- In a telescope mount, this ring holds the altitude bearings in their hub and so fixes the axis sideways. Datum: the hub's inner face; depths run into the hub.
- Hub: bearing bore Ø270.1 mm, eight M6 threads on Ø284 from 0°, 15 mm deep.
- Bearings: two side by side against a shoulder, the first face nominally at depth 3. Together they may be 0.6 mm under width. Only the outer ring, Ø270 to Ø252.5, may be touched; the inner ring turns.
- Shaft through the middle: Ø234, with grease grooves in the 28 mm that stand out of the hub. Dew and dust must stay out here, with no added friction.
- A Ø190 flange of the cradle turns 28 mm in front of the hub.
- Sideways push: up to 500 N.
- Yearly need: four.

The ring must press on the bearings, never on the hub. A spigot, Ø269.95 outside and Ø257 inside, reaches to depth 3 and meets only the outer ring. The flange behind it stops 0.8 mm short of the hub. If the bearings are 0.6 mm narrow, 0.2 mm still stays open and the screws still clamp.

The same piece makes the seal. Its Ø235.2 bore runs 0.6 mm off the shaft along 20 mm, over the grease grooves, and nothing rubs.

The Ø298 flange, about 19 mm thick, stays stiff although the screws pull 10 mm outside the middle of the spigot. It ends 8 mm short of the plane where the cradle's flange begins. The screw heads sink in 7 mm counterbores, and M6 x 25 screws reach 12 mm into the hub.

Every fit is round, so the ring is turned from 6061 in the lathe, drilled, and anodised.

The part in FreeCAD (millimetres):

```python
"""Clamp ring."""

import math
import FreeCAD as App
import Part
from FreeCAD import Vector

CLEAR = {3: 3.4, 4: 4.5, 5: 5.5, 6: 6.6, 8: 9, 10: 11, 12: 13.5}
SINK = {3: 6.5, 4: 8, 5: 9.5, 6: 11, 8: 14, 12: 20}
MILLED_FIT = 0.15
NIP = 0.8  # stays open behind a clamping ring: a pair of bearings may be 0.6 under its width, and the screws still load it
EDGE = 0.5
SEAL_GAP = 1.2
BEARING_D = 270
BEARING_AT = 3
BEARING_SEAT = BEARING_D + 0.1
INNER_SHOULDER = 234
OUTER_SHOULDER = 257
CLAMP_D, CLAMP_T, CLAMP_BORE, CLAMP_PCD, CLAMP_SINK = 298, 20, INNER_SHOULDER + SEAL_GAP, 284, 7


def polar(r, angle):
    return r * math.cos(math.radians(angle)), r * math.sin(math.radians(angle))


def on_circle(d, count, first=0):
    return [polar(d / 2, first + k * 360 / count) for k in range(count)]


def under(points, z):
    """Mouths of holes on a face that looks down."""
    return [Vector(x, y, z) for x, y in points]


def drilled(shape, mouths, d, depth):
    return shape.cut([Part.makeCylinder(d / 2, depth, mouth) for mouth in mouths])


def counterbored(shape, mouths, size, sink, depth):
    shape = drilled(shape, mouths, CLEAR[size], depth)
    return drilled(shape, mouths, SINK[size], sink)


def chamfered(profile):
    """A profile of (diameter, height[, chamfer]) corners as points on the XZ plane."""
    corners, points = [Vector(p[0] / 2, 0, p[1]) for p in profile], []
    for k, corner in enumerate(corners):
        if len(profile[k]) == 2:
            points.append(corner)
        else:
            points += [corner + (other - corner).normalize() * profile[k][2] for other in (corners[k - 1], corners[(k + 1) % len(corners)])]
    return points


def half_section(profile):
    points = chamfered(profile)
    return Part.Face(Part.makePolygon(points + points[:1]))


CLAMP_SCREWS = on_circle(CLAMP_PCD, 8)


def bearing_ring_profile(face, spigot):
    return [(CLAMP_BORE, 0, EDGE), (CLAMP_BORE, -CLAMP_T, EDGE), (CLAMP_D, -CLAMP_T, EDGE), (CLAMP_D, face, EDGE), (BEARING_SEAT - MILLED_FIT, face),
            (BEARING_SEAT - MILLED_FIT, spigot, EDGE), (OUTER_SHOULDER, spigot), (OUTER_SHOULDER, 0)]


CLAMP_RING = (-NIP, BEARING_AT)


def bearing_ring(face, spigot):
    ring = half_section(bearing_ring_profile(face, spigot)).revolve(Vector(0, 0, 0), Vector(0, 0, 1), 360)
    return counterbored(ring, under(CLAMP_SCREWS, -CLAMP_T), 6, CLAMP_SINK, CLAMP_T)


result = bearing_ring(*CLAMP_RING)
Part.show(result)
```
